A seated rider is held at the waist by a belt and a lumbar pad. This piece joins both to the upright column behind him. Datum: column centreline at belt height, x forward, y left, z up.
- Column: 40 (x) × 80 (y) outside, 4 mm corners, open at the top during assembly. M5 threads in its rear face at y ±22, z 0.
- Belt: 3 thick, 60 high, its back at x 50, holes for M6 at y ±54, z 0.
- Pad in front of the belt: 140 wide, M6 threads 14 deep on the same two centres.
- Another piece fills the space below z −38.
- Load: 150 N forward or back, a 102 kg rider when the base changes speed at 1.5 m/s².
- Indoors, touched by hands and clothes.
- 20 a year.

The load pushes both ways along x, so the bracket is a closed ring that slides over the column. Pulled forward, its rear wall bears on the tube. The opening is 40.8 × 80.8, which lets it slide without forcing; once screwed on, the bracket has all 0.8 mm of its play along x in front of the tube. A push back therefore hangs on the two M5 screws, 150 / 2 = 75 N each, which is little for an M5. The front wall catches the tube only if they work loose. The screws also keep the bracket's height.

At 20 a year a mould makes no sense, and a milled block would be mostly chips. Nylon powder printing in PA12 gives the ring, the deep screw wells and the rounds in one piece.

The body is 88 long, 140 wide like the pad, and 64 high, so between its screws the belt is backed over its full height. The M6 screws go in from behind through 13 mm wells and seat on 8 mm of nylon. The M5 heads seat on 6 mm.

A pocket 18 × 76 lightens the front. It is open below, so the powder falls out, and has a 3 mm roof. The rear and lengthwise edges have 20 mm rounds, so that clothes do not catch.

The part in CadQuery (millimetres):

```python
"""Belt bracket."""

import cadquery as cq

CLEAR = {3: 3.4, 4: 4.5, 5: 5.5, 6: 6.6, 8: 9}  # clearance drills, ISO 273 medium
COLUMN_X = -110
COLUMN = (40, 80)
COLUMN_R = 4
BELT_REAR = -60
BRACKET_REAR, BRACKET_W, BRACKET_HIGH, BRACKET_R = -148, 140, 64, 20
BRACKET_SCREWS, LUMBAR_SCREWS_Y = (-22, 22), 54


def pocket(long, wide, low, high, r, x=0):
    return (
        cq.Workplane("XY", origin=(x, 0, low))
        .rect(long, wide)
        .extrude(high - low)
        .edges("|Z")
        .fillet(r)
    )


long, middle = BELT_REAR - BRACKET_REAR, (BELT_REAR + BRACKET_REAR) / 2 - COLUMN_X
rear, front = middle - long / 2, middle + long / 2
rear_plane = cq.Workplane("ZY", origin=(rear, 0, 0))

result = (
    cq.Workplane("XY", origin=(middle, 0, 0))
    .box(long, BRACKET_W, BRACKET_HIGH)
    .edges("not >X")
    .fillet(BRACKET_R)
    .cut(pocket(COLUMN[0] + 0.8, COLUMN[1] + 0.8, -BRACKET_HIGH / 2, BRACKET_HIGH / 2, COLUMN_R, 0.4))
    .cut(pocket(18, 76, -BRACKET_HIGH / 2, BRACKET_HIGH / 2 - 3, 4, front - 15))
    .copyWorkplane(rear_plane)
    .pushPoints([(0, y) for y in BRACKET_SCREWS])
    .cboreHole(CLEAR[5], 11, -rear - COLUMN[0] / 2 - 6, depth=-rear)
    .copyWorkplane(rear_plane)
    .pushPoints([(0, side * LUMBAR_SCREWS_Y) for side in (1, -1)])
    .cboreHole(CLEAR[6], 13, long - 8, depth=long)
)
```
